The key that starts a portable blender. Depths are in mm from the base's skin, radius 37.1 at the key's centre.

It moves in a 12.9 x 14.4 opening with corners of 2.2, in a frame 1.9 deep. Behind the frame is a hollow of 15.1 x 16.6. The key must not fall out forwards, and a thumb should find it without looking.

On the key's axis a tactile switch has its plunger's top at depth 4.6; it clicks within 0.3 of travel at 2.5 N. Round the plunger's axis stands a silicone sleeve, 5.2 across at its tip with a 2.7 bore. Its tip is at depth 1.1 when free. It should be pressed back by 0.3 at rest, so that the key never rattles, and it should grip the key. Wet and sticky fingers are normal.

Everything here is a matter of tenths, so the key is one polycarbonate moulding with no loose stem. Its body is 12.5 x 14 mm, 0.2 mm clear all round. It stands 0.6 mm proud with edges rounded to 0.5 mm. That equals its travel, 0.3 mm of free gap and 0.3 mm in the switch, so at the click the thumb is level with the frame.

A flange 1 mm thick and 0.9 mm wider on each side rests behind the frame and keeps the key in. In the back is a round pocket 10.6 mm across, with its floor at depth 1.4. This floor presses the sleeve back by the 0.3 mm asked for. From it a stem, 3.2 mm tapering to 3.0, fills the sleeve's 2.7 mm bore and ends at depth 4.3, short of the plunger. The mould parts and is gated at the flange, which nobody sees.

CAD program (CadQuery, mm):

```python
"""Start key. The origin is on the base's axis, level with the key's centre; the front faces -Y and Z points up."""

import cadquery as cq

BASE_H, FOOT_R, TOP_R = 93, 39.2, 35.6
WRAP_Z = 14
START_KEY = (12.5, 14, 2)
START_Z = 60
RING_T = 1.9
KEY_PROUD = 0.6
SWITCH_H = 5
KEY_GAP = 0.3
KEY_SEAT = 35.7
KEY_POCKET = 5.3
KEY_STEM = 3.1
KEYBOARD_Y = -27.5


def base_r(z):
    return FOOT_R + (TOP_R - FOOT_R) * (z - WRAP_Z) / (BASE_H - WRAP_Z)


def core(depth, origin):
    """The base's cone, so far under its skin, for a piece whose origin is at that height."""
    return cq.Solid.makeCone(
        base_r(0) - depth, base_r(BASE_H) - depth, BASE_H, cq.Vector(0, 0, -origin)
    )


def patch(size, grow, outer, inner, origin):
    """A rounded patch of the base's wall between two depths, in front."""
    return (
        cq.Workplane("XZ")
        .rect(size[0] + 2 * grow, size[1] + 2 * grow)
        .extrude(2 * FOOT_R)
        .edges("|Y")
        .fillet(size[2] + grow)
        .intersect(core(outer, origin))
        .cut(core(inner, origin))
    )


size = START_KEY
z = START_Z
seat = RING_T

tip = SWITCH_H + KEY_GAP - KEYBOARD_Y
front = cq.Vector(0, -1, 0)
pocket = cq.Solid.makeCone(
    KEY_POCKET, KEY_POCKET - 0.1, 3, cq.Vector(0, 3 - KEY_SEAT, 0), front
)
stem = cq.Solid.makeCone(
    KEY_STEM / 2 - 0.05, KEY_STEM / 2 + 0.05, KEY_SEAT - tip, cq.Vector(0, -tip, 0), front
)

key = patch(size, 0, -KEY_PROUD, seat + 0.5, z).faces("<Y").edges().fillet(0.5)
# flange, seat for the key pad's sleeve and stem
key = key.union(patch(size, 0.9, seat, seat + 1, z)).cut(pocket).union(stem)

result = key
```
